Thin metal strips carry the lever of an analytical balance and link it to the load, and this part holds one end of a strip flat against its seat. The strips are 0.1 mm thick; the two pivot strips are 8 mm wide, with M3 screws 9 mm apart, and must keep exactly 3 mm free between their clamped ends, while the single coupling strip is 6 mm wide. The screws have button heads 5.7 mm across, no strip carries more than about 14 N, and three of the six parts in a balance ride on the moving lever; 18,000 are needed a year.

The free length of a pivot strip sets how it bends, and a round screw head would leave that length undefined. The clamp gives it a straight edge. It is 6 mm high with the hole in the middle, so two clamps on screws 9 mm apart leave 9 - 6 = 3 mm free. At 8 mm wide it covers a whole pivot strip, and the narrower coupling strip too, so one part serves all six places.

The 5.7 mm head covers almost the full height, and the clamp overhangs it by only 0.15 mm there and 1.15 mm at the sides. Stainless 304 of 0.8 mm is stiff enough for that and adds little weight to the lever. It also suits stamping, because the 3.2 mm hole leaves webs of 1.4 mm, wider than the sheet is thick. The blanks are tumbled, since a burr would nick the strip where it bends.

CAD program (CadQuery, mm):

```python
"""Strip clamp."""

import cadquery as cq

LENGTH, WIDTH, CORNER = 8, 6, 0.5  # on screws 9 apart, this width leaves 3 of a pivot strip free
HOLE = 3.2
THICKNESS = 0.8

result = (
    cq.Workplane("XY")
    .rect(LENGTH, WIDTH)
    .extrude(THICKNESS)
    .edges("|Z")
    .fillet(CORNER)
    .faces(">Z")
    .workplane()
    .hole(HOLE)
)
```
